We need the removable lower half of a streamlined pod under an unmanned aircraft's wing. It gives access to the electronics and payload and carries neither, except for one small height sensor.

Datum: the pod's nose tip, on its axis. The fixed upper half meets it at axis height. Its outline has a near-elliptical nose 445 mm long, a radius of 180 mm up to 795, then an arc of 1,130 mm radius turning through 29°, and a round tip ending at 1,365.

The upper half offers M4 threads on both sides at 95, 295, 490, 725, 955 and 1,215. They lie 12 mm below the joint and square to the surface, in bosses whose faces are 1.55 mm inside the outline. A height sensor of 24 mm diameter looks straight down at 775.

Expect rain, sun and up to 1.4 kPa of suction. Fifty a year.

The outline is given by the upper half, so what remains is how to make a light half-shell 1.37 m long. At 50 a year an injection tool is hard to justify. I form PC sheet over a simple tool and rout the rim. A half-round body has no undercut, so it lifts straight off.

The wall is 1.4 mm, laid inward from the outline, which keeps the outside flush with the upper half. The rim stops 0.09 mm short of the joint plane so that the halves don't fight each other.

Twelve 4.5 mm holes meet the M4 threads, drilled square to the surface so the heads sit flat. Suction of 1.4 kPa on about 0.40 m² is 560 N, or 47 N a screw. The sensor gets a 24.2 mm hole in the keel.

The joint isn't sealed, and without a drain the rain that gets in would stay in and rise round the sensor, with no way out below the joint, 180 mm above the keel. Two 6 mm holes in the keel let it out, at 460 and 810, one near each end of the straight run, for a nose or a tail that sits low. The rear one lies behind the sensor: at 740, ahead of it, it would leave 3 mm of water at the sensor with the tail 5° down.

The part in build123d (millimetres):

```python
"""Pod tub: x across, y aft, z up. The origin is on the pod's axis, 395 behind the nose tip."""

from functools import cache
from math import asin, atan2, cos, degrees, pi, radians, sin, sqrt, tan
from build123d import *

BOND = 0.15  # glue line under a skin
SEAM = 0.09  # each shell stops so far short of a seam
SLIP = 0.2  # play of a bonded tube in its hole
CLEAR = {3: 3.4, 4: 4.5, 5: 5.5, 6: 6.6, 8: 9}  # clearance holes, ISO 273 medium
FUSE_X, FUSE_Z, FUSE_R = 770, 665, 150
NOSE_Y, NOSE_L, SEAM_Y = -1095, 545, 118
SEAM_GAP = 2
CONE_Y = 1000
CONE_BLEND = 900
CONE_ANGLE = 13.5
HULL_WALL = 1.4
FRAME_T = 3
MAIN_Y, MAIN_PITCH = 200, 130  # the pair of frames that carries wing and leg
LUG_YS = {"nose hatch": (95,), "saddle": (165, 350), "stack hatch": (440, 690, 940), "pod tub": (95, 330)}  # screws of the shells that come off
LUG_RISE = 12
NOSE_LIPS = {"Nose lip": (NOSE_Y, -952, -1000), "Bow lip": (-948, -732, -810), "Bay lip": (-728, -562, -645)}
HATCH_LIP_YS = (-476, -270, -65)
INLET_XS, INLET_YS, INLET_W, INLET_L = (56, 70, 84, 98), (200, 320), 8, 90  # air slots in the saddle, under the wing and ahead of the stack, too narrow for a finger
TAIL_INLET = (1430, 64, 60, 16)  # cools the pusher, and lets a ratchet reach its screws: place, width, length, radius
FILL_D = 38
FILL_ANGLE = 68
SOCKET_D = 12
BLEED_YS, BLEED_D = {"nose hatch": (-500, 0), "saddle": (290, 372), "stack hatch": (396, 960)}, 5  # holes in the crown that let leaked gas out
LIFT_YS = (-645, 915)
MOTOR_WINDOW = 156
TANK_L = 820
TANK_Y = -640
NECK_L = 20
REGULATOR_PORTS = 80
REGULATOR_TAP = 102
RELIEF_D = 10
STACK_Y = 545
PACK = (170, 236, 64)
COLLECTOR_T = 1
INSULATOR_T = 1
END_PLATE = (212, 80, 12)
PORT_X = 74
VALVE_TAP = 27
FAN_BORE = 134
PAD_BOSS = 28
LEG_BOLT_X = 40
SKIN = 1
WING_FOIL = ([(0.024, 55), (0.1, 32), (0.34, 14), (0.76, 0)], 9.5), ([(0.024, 50), (0.045, 20), (0.12, 5), (0.6, 0)], 2.5)  # 14% thick, 4% camber
ROOT_LE, ROOT_CHORD, TAPER_X, TIP_X, TIP_LE, TIP_CHORD = -32, 400, 1200, 2400, 8, 268
JOINT_X = 1700  # transport joint of the plug-in panels
END_RIB_T = 6
WING_WAY = (155, 12)
GLAND_D = 22
GLAND_Y = 190
ARMING_AT = (1640, 117)
LOCK_AT = (200, 7)
LOCK_BLOCK = (30, 24, 19)
FORK = 58
HANGER_T = 6
HANGER_L = 122
HANGER_YS = (45, 285)
HANGER_GUSSET_Y = 68
SADDLE_WINDOW_W, POD_WINDOW_W = 82, 64  # the frames' tongues pass these, under the pylon fairings
TAIL_FOIL = (([(0.024, 55), (0.09, 32), (0.24, 14), (0.4, 0)], 6),) * 2
KNEE = (122, 1116, 1160)
TAIL_SLOPE = 36
TAIL_TOP = 35
TAIL_ROOT = 655
TAIL_TOP_CHORD = 220
TAIL_ROOT_CHORD = 256
TAIL_SPAR_D = 22
TAIL_SPAR_Y = 55
TAIL_LEAD_Y = 100
TAIL_LEAD_D = 20
AILERON_XS = (1490, 2060)
AILERON_L = 320
ELEVON_XS = (197, 497)
ELEVON_L = 260
SHROUD_Y = -75.5
END_GAP = 1
SERVO_Y = -119.5
COVER = (126, 71)
COVER_CORNER = 6
COVER_GAP = 0.6
POD_R = 180
POD_NOSE_Y = -395
POD_NOSE_L = 445
POD_TAPER_Y = 400
POD_TAPER_R = 1130
POD_TAPER_ANGLE = 29
POD_LIPS = {"Pod nose lip": (POD_NOSE_Y, -250, -300), "Pod bow lip": (-249, 52, -100), "Pod taper lip": (398, 700, 560), "Pod tail lip": (701, 980, 820)}
KEY_Y = 378
RANGER_D = 24
RANGER_Y = 380
POD_DRAIN_YS, POD_DRAIN_D = (65, 415), 6  # holes in the keel that let rain out, the rear one behind the height sensor
NECK_Y = TANK_Y + TANK_L + NECK_L
END_PLATE_Y = PACK[1] / 2 + COLLECTOR_T + INSULATOR_T  # inner face, from the stack's middle
VENT_Y = STACK_Y + END_PLATE_Y + END_PLATE[2] + VALVE_TAP
RELIEF_Y = NECK_Y + REGULATOR_PORTS
FILL_Y = NECK_Y + REGULATOR_TAP
FORE_END, AFT_START = SEAM_Y - SEAM_GAP / 2, SEAM_Y + SEAM_GAP / 2
HANGER_XS = (FORK / 2, FUSE_X - FORK / 2 - HANGER_T, FUSE_X + FORK / 2)  # inboard faces
BOLT_L = FORK + 2 * HANGER_T
TAIL = Pos(KNEE) * Rot(0, TAIL_SLOPE, 0)
TAIL_IN_FUSELAGE = Pos(-FUSE_X, 0, -FUSE_Z) * TAIL


def both(x, y):
    return [(x, y), (-x, y)]


def facing(at, way):
    """A place whose z points that way."""
    return Plane(at, z_dir=way).location


def spot(place, *point):
    return (place * Pos(*point)).position


def heading(place, *way):
    return spot(place, *way) - place.position


def polar(r, angle):
    return Vector(r * cos(radians(angle)), r * sin(radians(angle)))


def arc(centre, r, start, end):
    return Edge.make_three_point_arc(*(Vector(centre) + polar(r, a) for a in (start, (start + end) / 2, end)))


def between(one, other):
    """The face between two runs of edges, which lines close where their ends don't meet."""
    ends = [(one[0] @ 0, other[0] @ 0), (one[-1] @ 1, other[-1] @ 1)]
    return Face(Wire([*one, *other, *(Edge.make_line(a, b) for a, b in ends if (a - b).length > 1e-6)]))


def crossing(edges, start, end):
    """Where a run of edges meets a line."""
    return Wire(edges).distance_to_with_closest_points(Edge.make_line(start, end))[1]


def nose_line(r, tip, length, end, inset):
    """The shell's inner face is an ellipse, and the other lines run parallel to it."""
    a, b, out, turns = r - HULL_WALL, length - HULL_WALL, HULL_WALL - inset, [k * pi / 40 for k in range(21)]
    points = [Vector(a * sin(t), tip + length - b * cos(t)) + Vector(b * sin(t), -a * cos(t)).normalized() * out for t in turns]
    nose = Edge.make_spline(points, [Vector(a + out * b / a, 0), Vector(0, b + out * a / b)], parameters=turns, scale=False)
    return [nose, Edge.make_line(points[-1], (r - inset, end))]


def fore_line(inset, end=FORE_END):
    return nose_line(FUSE_R, NOSE_Y, NOSE_L, end, inset)


def mid_line(inset, start=AFT_START, end=CONE_Y):
    return [Edge.make_line((FUSE_R - inset, start), (FUSE_R - inset, end))]


def pod_line(inset):
    taper = arc((POD_R - POD_TAPER_R, POD_TAPER_Y), POD_TAPER_R - inset, 0, POD_TAPER_ANGLE)
    tip_r = (taper @ 1).X / cos(radians(POD_TAPER_ANGLE))
    return [*nose_line(POD_R, POD_NOSE_Y, POD_NOSE_L, POD_TAPER_Y, inset), taper, arc(taper @ 1 - polar(tip_r, POD_TAPER_ANGLE), tip_r, POD_TAPER_ANGLE, 90)]


def wall_of(line):
    return between(line(0), line(HULL_WALL))


def frame_r(y, t=FRAME_T):
    """Radius of a frame that is bonded into the fuselage at y."""
    inset, y = HULL_WALL + BOND, y + (t / 2 if y > 0 else -t / 2)
    if y < NOSE_Y + NOSE_L:
        return (FUSE_R - inset) * sqrt(1 - ((NOSE_Y + NOSE_L - y) / (NOSE_L - inset)) ** 2)
    run = min(max(y - CONE_Y, 0), (CONE_BLEND - inset) * sin(radians(CONE_ANGLE)))
    return FUSE_R - CONE_BLEND + sqrt((CONE_BLEND - inset) ** 2 - run**2) - max(y - CONE_Y - run, 0) * tan(radians(CONE_ANGLE))


LOWER = Axis.Y


def foil_side(foil, side, le, chord, out=0.0, end=1.0):
    chain, slope = foil[side < 0]
    at, angle, edges = Vector(le, 0), 90, []
    for r, to in [*chain, (None, -slope)]:
        r = r * chord if r else ((le + chord - at.X) * tan(radians(slope)) - at.Y) / (1 / cos(radians(slope)) - 1)
        centre = at - polar(r, angle + 90)
        points = [centre + polar(r + out, a + 90) for a in (angle, (angle + to) / 2, to)]
        edges.append(Edge.make_three_point_arc(*(Vector(p.X, side * p.Y) for p in points)))
        at, angle = centre + polar(r, to + 90), to
    tail = (1 - end) * chord * tan(radians(slope)) + out / cos(radians(slope))
    return [*edges, Edge.make_line(edges[-1] @ 1, (le + end * chord, side * tail))]


def wing_at(x):
    """Aerofoil, leading edge and chord at a station of the wing."""
    f = max(x - TAPER_X, 0) / (TIP_X - TAPER_X)
    return WING_FOIL, ROOT_LE + f * (TIP_LE - ROOT_LE), ROOT_CHORD + f * (TIP_CHORD - ROOT_CHORD)


def tail_at(x):
    return TAIL_FOIL, 0, TAIL_TOP_CHORD + max(x - TAIL_TOP, 0) / (TAIL_ROOT - TAIL_TOP) * (TAIL_ROOT_CHORD - TAIL_TOP_CHORD)


def wing_top(y):
    """Height of the inner wing's upper face over its chord."""
    return crossing(foil_side(WING_FOIL, 1, ROOT_LE, ROOT_CHORD, SKIN), (y, 0), (y, ROOT_CHORD)).Y


def wing_floor(x, y):
    """A place on the inside of the lower skin's flat flank, z up."""
    foil, le, chord = wing_at(abs(x))
    return Pos(x, y, (y - le - chord) * tan(radians(foil[1][1]))) * Rot(foil[1][1], 0, 0)


def control_place(shape_at, x, hand=1):
    """The frame of a control surface whose middle is at station x, on the right or the left panel."""
    edge = [Vector(hand * s, sum(shape_at(s)[1:]), 0) for s in (x, x + 1)]
    along = (edge[1] - edge[0]) * hand
    flank = polar(1, shape_at(x)[0][1][1])
    return Plane(edge[0], x_dir=along, z_dir=along.cross(Vector(0, flank.X, flank.Y))).location


def plan_of(place, x, y, w, l, r):
    """A rounded window that lies in a control surface's frame, as seen from above."""
    along, centre = heading(place, 1, 0, 0), spot(place, x, y, 0)
    with BuildSketch() as window:
        with Locations(Pos(centre.X, centre.Y) * Rot(0, 0, degrees(atan2(along.Y, along.X)))):
            RectangleRounded(w, l, r)
    return window.face()


def plan(x, y, w, l=None, r=4):
    """A round or rounded window, as seen from above."""
    with BuildSketch() as window:
        with Locations((x, y)):
            if l:
                RectangleRounded(w, l, r)
            else:
                Circle(w / 2)
    return window.face()


def control_cuts(shape_at, xs, length, side):
    """The windows that control surfaces and their servo covers need in a skin."""
    places = [control_place(shape_at, x) for x in xs]
    windows = [plan_of(at, 0, SHROUD_Y + 45, length + 2 * END_GAP, 90, 2.5) for at in places]
    return windows + [plan_of(at, 0, SERVO_Y, *(size + 2 * COVER_GAP for size in COVER), COVER_CORNER + COVER_GAP) for at in places if side < 0]


@cache
def screw_places(line, y):
    """Where screws at y enter a round body square to its face, z outward: over the rim at +x and at -x, and under it at +x."""
    a, b = (crossing(line(0), (0, v), (2 * POD_R, v)) for v in (y - 0.5, y + 0.5))
    rise = degrees(asin(2 * LUG_RISE / (a.X + b.X)))
    return [Rot(0, turn, 0) * facing((a + b) / 2, (b.Y - a.Y, a.X - b.X, 0)) for turn in (-rise, 180 + rise, rise)]


SCREWED = {
    "nose hatch": (fore_line, [*(lip[2] for lip in NOSE_LIPS.values()), *HATCH_LIP_YS, *LUG_YS["nose hatch"]]),
    "saddle": (mid_line, LUG_YS["saddle"]),
    "stack hatch": (mid_line, LUG_YS["stack hatch"]),
    "pod tub": (pod_line, [*(lip[2] for lip in POD_LIPS.values()), *LUG_YS["pod tub"]]),
}


def hole_at(place, d):
    return place.position, heading(place, 0, 0, -1), d


def screw_holes(name, turned=Pos()):
    line, ys = SCREWED[name]
    return [hole_at(turned * at, CLEAR[4]) for y in ys for at in screw_places(line, y)[:2]]


def fill_place(side):
    """On the hull's belly, z outward and y along the fuselage."""
    return Pos(0, FILL_Y, 0) * Rot(0, side * (90 + FILL_ANGLE), 0) * Pos(0, 0, FUSE_R)


def belly_hole(r, x, y, d):
    return Vector(x, y, -sqrt(r * r - x * x)), Vector(0, 0, 1), d


def cone_hole(y, d):
    """Where a line down the tail's slope, so far behind its leading edge, enters the tail cone."""
    centre = spot(TAIL_IN_FUSELAGE.inverse(), 0, 0, 0)
    r = frame_r(KNEE[1] + y, 0) + HULL_WALL
    return spot(TAIL_IN_FUSELAGE, centre.X - sqrt(r * r - centre.Z**2), y, 0), heading(TAIL_IN_FUSELAGE, 1, 0, 0), d


HOLE_REACH = 9  # a hole through a shell runs so far to each side of its face


@cache
def cuts(name):
    """The routed windows and the drilled holes (place, way, diameter) of each formed shell."""
    if name == "nose hull":
        return [plan(0, LIFT_YS[0], MOTOR_WINDOW)], []
    if name == "rear hull":
        holes = [belly_hole(FUSE_R, -PORT_X, VENT_Y, 7), belly_hole(FUSE_R, 0, RELIEF_Y, RELIEF_D + 0.5), *(hole_at(fill_place(s), FILL_D) for s in (1, -1))]
        return [plan(0, LIFT_YS[1], MOTOR_WINDOW), plan(0, STACK_Y, FAN_BORE), plan(0, *TAIL_INLET), *(plan(x, y, PAD_BOSS + 2) for x, y in both(LEG_BOLT_X, MAIN_Y))], holes
    if name in BLEED_YS:
        holes = screw_holes(name) + [(Vector(0, y, FUSE_R), Vector(0, 0, -1), BLEED_D) for y in BLEED_YS[name]]
        slots = [plan(s * x, y, INLET_W, INLET_L, 3.5) for y in INLET_YS for x in INLET_XS for s in (1, -1)]
        return [plan(0, MAIN_Y - 10, SADDLE_WINDOW_W, MAIN_PITCH + 42), *slots] if name == "saddle" else [], holes
    if name == "cone top":
        return [], [cone_hole(TAIL_SPAR_Y, TAIL_SPAR_D + 1), cone_hole(TAIL_LEAD_Y, TAIL_LEAD_D)]
    if name == "pod top":
        return [plan(0, MAIN_Y, POD_WINDOW_W, MAIN_PITCH + 22)], [(Vector(0, KEY_Y, POD_R), Vector(0, 0, -1), SOCKET_D + SLIP)]
    if name == "pod tub":
        drains = [belly_hole(POD_R, 0, y, POD_DRAIN_D) for y in POD_DRAIN_YS]
        return [], [*screw_holes(name, Rot(0, 180, 0)), belly_hole(POD_R, 0, RANGER_Y, RANGER_D + SLIP), *drains]
    if name == "upper wing":
        windows = control_cuts(wing_at, AILERON_XS[:1], AILERON_L, 1)
        return [*windows, plan(17, WING_WAY[0], 14)], [(Vector((FORK + HANGER_T) / 2, y, wing_top(y)), Vector(0, 0, -1), CLEAR[3]) for y in HANGER_YS]
    if name == "lower wing":
        windows = control_cuts(wing_at, AILERON_XS[:1], AILERON_L, -1)
        front, back = HANGER_GUSSET_Y - 2, MAIN_Y + HANGER_L / 2 + 4
        slots = [plan(x + HANGER_T / 2, (front + back) / 2, HANGER_T + 1, back - front, 2.5) for x in HANGER_XS]  # the glue that holds the hangers seals them
        holes = [((JOINT_X - END_RIB_T - LOCK_BLOCK[0] / 2, LOCK_AT[0]), 10), ((FUSE_X, GLAND_Y), GLAND_D), (ARMING_AT, SOCKET_D + SLIP)]
        return [*windows, plan(0, MAIN_Y, BOLT_L + 2, HANGER_L + 8, 3), *slots], [hole_at(wing_floor(*at) * Rot(180, 0, 0), d) for at, d in holes]
    side = 1 if name.startswith("upper") else -1
    if name.endswith("panel"):
        return control_cuts(wing_at, AILERON_XS[1:], AILERON_L, side), []
    return control_cuts(tail_at, ELEVON_XS, ELEVON_L, side), []


def trimmed(blank, name, seams):
    windows, holes = cuts(name)
    with BuildPart() as shell:
        add(blank)
        for seam in [Plane.XY, *seams]:
            with Locations(seam):
                Box(3 * TIP_X, 3 * TIP_X, 2 * SEAM, mode=Mode.SUBTRACT)
        for window in windows:
            extrude(window, amount=2 * POD_R, both=True, mode=Mode.SUBTRACT)
        for at, way, d in holes:
            with Locations(facing(at, way)):
                Cylinder(d / 2, 2 * HOLE_REACH, mode=Mode.SUBTRACT)
    return shell.part


def half_shell(line, half, name, *seams):
    with BuildPart() as shell:
        revolve(wall_of(line), half, 180)
    return trimmed(shell.part, name, [Plane.XZ.offset(-y) for y in seams])


result = half_shell(pod_line, LOWER, 'pod tub')
```
